A sheet-metal box covers the air nozzles in a robot's head. This part closes one end of it. Measure along the robot from the middle, and up from the box's lower edge.

- It fits inside a folded strip that forms front, top and back: 280 mm long and 220 mm high outside, 1.5 mm thick, with 1.5 mm inner bend radii. The outer faces are flush.
- Two nozzles blow out through it, at −45 and +15 mm. They tilt 30° up and down about an axis 110 mm up and 48 mm inside the outer face.
- Two M4 screws pass through it into the head's floor, at ±90 mm, 22 mm up.
- The floor is 4 mm thick. Its corner ears reach out under this part from 114 mm outward, and the box rests on them.
- Damp air, light handling loads; 60 a year.

It carries almost nothing, so it is a flat blank of 1.5 mm 5052-H32, the same gauge as the strip, which makes the thin weld even. The outline is 276.8 mm long and 218.4 mm high, leaving 0.1 mm to the strip, with the upper corners rounded to follow the bends.

The jets settle the openings. At 30° a jet crosses the outer face 48 × tan 30° = 28 mm above or below the axis. Each slot is 76 mm high, so it reaches 38 mm either way and leaves 10 mm for the jet's spread. Ten millimetres of width is enough because the nozzles move only up and down, and it keeps most of the dirt out.

Two notches, 4 mm high, start 113.5 mm from the middle and let the floor's ears in, so the box sits down fully. The screw holes are 4.5 mm.

The part in CadQuery (millimetres):

```python
"""Lower hood end."""

import cadquery as cq

SIDES = (-1, 1)  # left, right
CLEAR = {3: 3.4, 4: 4.5, 5: 5.5, 6: 6.6, 8: 9, 10: 11}
WELD_GAP = 0.1
SKIN_T = 1.5
HEAD = (456, 280, 220)
HEAD_FLOOR_T = 4
HEAD_SCREWS = (180, 22)
HOOD_SEAT_Y = 114
PIVOT_UP = 110
NOZZLE_PITCH = 60
JET_SLOT = (10, 76)
VALVE_YS = (-45, -15, 15, 45)

HEAD_SIDE_BOLTS = [(s * HEAD_SCREWS[0] / 2, HEAD_SCREWS[1]) for s in SIDES]
BAR_Y = (VALVE_YS[0] + VALVE_YS[2]) / 2


def hood_end(size, bolts):
    inset = SKIN_T + WELD_GAP
    return (
        cq.Workplane("YZ", origin=(size[0] / 2, 0, 0))
        .rect(size[1] / 2 - inset, size[2] - inset, centered=False)
        .extrude(-SKIN_T)
        .mirror("XZ", union=True)
        .edges("|X")
        .edges(">Z")
        .fillet(SKIN_T - WELD_GAP)
        .pushPoints(bolts)
        .circle(CLEAR[4] / 2)
        .cutBlind(-SKIN_T)
    ) if False else (
        cq.Workplane("YZ", origin=(size[0] / 2, 0, 0))
        .center(0, (size[2] - inset) / 2)
        .rect(size[1] - 2 * inset, size[2] - inset)
        .extrude(-SKIN_T)
        .edges("|X")
        .edges(">Z")
        .fillet(SKIN_T - WELD_GAP)
        .center(0, -(size[2] - inset) / 2)
        .pushPoints(bolts)
        .circle(CLEAR[4] / 2)
        .cutBlind(-SKIN_T)
    )


result = (
    hood_end(HEAD, HEAD_SIDE_BOLTS)
    # notches for the floor's ears
    .pushPoints([(s * (HOOD_SEAT_Y - 0.5 + HEAD[1] / 4), HEAD_FLOOR_T / 2) for s in SIDES])
    .rect(HEAD[1] / 2, HEAD_FLOOR_T)
    .cutBlind(-SKIN_T)
    # the jets leave here
    .pushPoints([(BAR_Y + s * NOZZLE_PITCH / 2, PIVOT_UP) for s in SIDES])
    .slot2D(JET_SLOT[1], JET_SLOT[0], 90)
    .cutBlind(-SKIN_T)
)
```
